We need the main frame of a small indoor robot, 2,000 a year. Origin on the floor under its middle, x rearward, z up, in mm.

- Two gearboxes bolt on with their outer faces at y = ±52. Axle at x = -9, z = 32.5. M3 bolts at x = -29.3, z = 32.5 ± 8.75. On each face, at z = 32.5, a 4 mm dowel stands at x = -20.25, and a strap hook 5.6 mm wide stands 2 mm proud at x = -38 to -42. A 9.4 mm wheel hub comes up to y = 53.5.
- Tyres turn outside y = ±56.5, from x = -41.5 to 23.5.
- A cover plate rests at z = 75.5, with M3 screws from above at x = -38 and 13, y = ±45.5.
- A caster's flange sits at z = 20, x = 68: cup 24 mm, M3 screws at y = ±19.
- M3 screws also hold a battery tray (x = 46, y = ±15.7) and a board (x = -29 and 17, y = 0).

The cover carries 5 N and each wheel 5 N. Stay within 85 mm of the middle. Users add sensors with M3 screws.

The frame has to tie two gearbox faces, a cover and a caster together. One sheet does it: a flat deck with both side plates folded up and their tops folded inward, four bends in all. Separate plates would need joints that must also keep the two axles in line.

The loads are small, so 1.5 mm 5052-H32 is enough, and this alloy folds without cracking. It is laser-cut and powder-coated. The plates are 81 mm long, with a 2 mm relief at each end of the fold. The deck is cut away beside them for the tyres.

The lower gearbox holes lie about 0.5 mm from the bend and would be pulled out of shape, so the gearbox holes are drilled after folding. The 15 mm top flanges have 4.2 mm holes for clinch nuts, 5 mm from the bend, because a nut can't be held by hand there. Windows clear hub, dowel and hook. Slots 4 mm wide take sensors.

The part in CadQuery (millimetres):

```python
"""Chassis. z = 0 is the underside of the deck, 18.5 above the floor; x and y are the brief's."""

import math

import cadquery as cq

DECK_D, SHEET, BEND_R = 170, 1.5, 1.5
CLEARANCE = 18.5  # floor to the lower deck
M3_CLEAR = 3.4
SLOT_W, RIM_SLOT_R = 4, 77
AXLE_X = -9
WHEEL_D = 65
WALL_Y, WALL_L, WALL_H = 53.5, 81, 55.5  # outer face, length, height above the deck
FLANGE_W, FLANGE_CORNER = 15, 2
RELIEF_W, RELIEF_PAST = 2, 1.5
FRONT_NOTCH_X, FRONT_NOTCH_W = -73.5, 62
FRONT_TIP_R, REAR_TIP_R, NOTCH_R = 2, 4, 0.8
LOWER_RIM_SLOTS = [(24.5, 18), (49, 18), (148, 14)]  # middle and span in degrees, on each side
SENSOR_SLOT_R, SENSOR_SLOT_SPAN = 62, 66
SENSOR_HOLES = [(-63, 27), (-48, 27)]
OPENING_X, OPENING_Y, OPENING_L, OPENING_W = -12, 27.5, 58, 20
HUB_HOLE_D, DOWEL_HOLE_D = 11, 4.8
HOOK_WINDOW_X, HOOK_WINDOW, HOOK_WINDOW_R = -32, (8, 12.5), 2.5  # from the axle
SPARE_HOLE = (13, 8)  # from the axle
CLINCH_D, CLINCH_TO_BEND = 4.2, 5  # hole for an M3 self-clinching nut, which needs 4.8 of flat from its centre
TOP_SCREW_X, TOP_SCREW_Y = (-38, 13), WALL_Y - SHEET - BEND_R - CLINCH_TO_BEND
PANEL_PLAY = 0.4
FIX_X = -20.3
FIX_PITCH = 17.5
MODULE = 0.5
CROWN_PINION_TEETH, FIRST_TEETH = 9, 36
GEAR_CENTRES = MODULE * (CROWN_PINION_TEETH + FIRST_TEETH) / 2
CASTER_X = 68
CASTER_HOLES = 38
CASTER_CUP_D = 24
CELL_PITCH = 15.7
TRAY_X = 52.5
FOOT_X = -6.5
BOARD_X = -6
BOARD_HOLES = 46
AXLE_Z = WHEEL_D / 2
SIDES = (-1, 1)


def both_sides(points):
    return [(x, side * y) for x, y in points for side in SIDES]


CASTER_SCREWS = both_sides([(CASTER_X, CASTER_HOLES / 2)])
TRAY_SCREWS = both_sides([(TRAY_X + FOOT_X, CELL_PITCH)])
BOARD_SCREWS = [(BOARD_X + end * BOARD_HOLES / 2, 0) for end in SIDES]


def polar(radius, angle):
    return radius * math.cos(math.radians(angle)), radius * math.sin(math.radians(angle))


def arc_slot(radius, middle, span, width):
    inner, outer = radius - width / 2, radius + width / 2
    start, end = middle - span / 2, middle + span / 2
    return (
        cq.Workplane("XY")
        .moveTo(*polar(outer, start))
        .threePointArc(polar(outer, middle), polar(outer, end))
        .tangentArcPoint(polar(inner, end), relative=False)
        .threePointArc(polar(inner, middle), polar(inner, start))
        .tangentArcPoint(polar(outer, start), relative=False)
        .close()
        .extrude(SHEET)
    )


def lower_deck_outline():
    """The part of the chassis that stays flat, up to where the side plates begin to bend."""
    bend_y, bay_l = WALL_Y - SHEET - BEND_R, WALL_L + 2 * RELIEF_W
    deck = (
        cq.Workplane("XY")
        .circle(DECK_D / 2)
        .extrude(SHEET)
        .pushPoints(both_sides([(AXLE_X, bend_y + DECK_D / 2)]))
        .rect(bay_l, DECK_D)
        .cutBlind(SHEET)
        .edges("|Z")
        .filter(lambda e: abs(e.Center().y) > WALL_Y and e.Center().x > 0)
        .fillet(REAR_TIP_R)
        .edges("|Z")
        .filter(lambda e: abs(e.Center().y) > WALL_Y and e.Center().x < 0)
        .fillet(FRONT_TIP_R)
        .pushPoints([(FRONT_NOTCH_X - DECK_D / 2, 0)])
        .rect(DECK_D, FRONT_NOTCH_W)
        .cutBlind(SHEET)
        .edges("|Z")
        .filter(lambda e: e.Center().x < FRONT_NOTCH_X + 1)
        .fillet(NOTCH_R)
        .pushPoints(both_sides([(AXLE_X + end * (WALL_L + RELIEF_W) / 2, bend_y) for end in SIDES]))
        .slot2D(2 * RELIEF_PAST, RELIEF_W, 90)
        .cutBlind(SHEET)
    )
    for middle, span in LOWER_RIM_SLOTS:
        for side in SIDES:
            deck = deck.cut(arc_slot(RIM_SLOT_R, side * middle, span, SLOT_W))
    return (
        deck.cut(arc_slot(SENSOR_SLOT_R, 180, SENSOR_SLOT_SPAN, SLOT_W))
        .pushPoints(both_sides([(OPENING_X, OPENING_Y)]))
        .slot2D(OPENING_L, OPENING_W)
        .cutBlind(SHEET)
        .pushPoints(both_sides(SENSOR_HOLES))
        .circle(M3_CLEAR / 2)
        .cutBlind(SHEET)
        .pushPoints([(CASTER_X, 0)])
        .circle((CASTER_CUP_D + 2 * PANEL_PLAY) / 2)
        .cutBlind(SHEET)
        .pushPoints(CASTER_SCREWS + TRAY_SCREWS + BOARD_SCREWS)
        .circle(M3_CLEAR / 2)
        .cutBlind(SHEET)
    )


def side_plate_openings():
    """What is cut in a side plate before bending, about the axle."""
    window_l, window_h = HOOK_WINDOW
    return (
        cq.Workplane("XZ", origin=(AXLE_X, 0, AXLE_Z - CLEARANCE))
        .pushPoints([(HOOK_WINDOW_X, 0)])
        .rect(window_l - 2 * HOOK_WINDOW_R, window_h - 2 * HOOK_WINDOW_R)
        .offset2D(HOOK_WINDOW_R)
        .pushPoints([(0, 0)])
        .circle(HUB_HOLE_D / 2)
        .pushPoints([(-GEAR_CENTRES, 0)])
        .circle(DOWEL_HOLE_D / 2)
        .pushPoints([SPARE_HOLE])
        .circle(M3_CLEAR / 2)
    )


top, bend_y = SHEET + WALL_H, WALL_Y - SHEET - BEND_R
outer_r = BEND_R + SHEET

wall = (
    cq.Workplane("YZ", origin=(AXLE_X, 0, 0))
    .moveTo(bend_y, 0)
    .radiusArc((WALL_Y, outer_r), -outer_r)
    .lineTo(WALL_Y, top - outer_r)
    .radiusArc((bend_y, top), -outer_r)
    .lineTo(WALL_Y - FLANGE_W, top)
    .lineTo(WALL_Y - FLANGE_W, top - SHEET)
    .lineTo(bend_y, top - SHEET)
    .radiusArc((WALL_Y - SHEET, top - outer_r), BEND_R)
    .lineTo(WALL_Y - SHEET, outer_r)
    .radiusArc((bend_y, SHEET), BEND_R)
    .close()
    .extrude(WALL_L / 2, both=True)
    .edges("|Z")
    .edges("<Y")
    .fillet(FLANGE_CORNER)
)

openings = (
    side_plate_openings()
    .pushPoints(both_sides([(FIX_X, FIX_PITCH / 2)]))
    .circle(M3_CLEAR / 2)
    .extrude(-DECK_D)
)
top_holes = (
    cq.Workplane("XY", origin=(0, TOP_SCREW_Y, top))
    .pushPoints([(x, 0) for x in TOP_SCREW_X])
    .circle(CLINCH_D / 2)
    .extrude(-2 * SHEET)
)
wall = wall.cut(openings).cut(top_holes)

result = lower_deck_outline().union(wall).union(wall.mirror("XZ"))
```
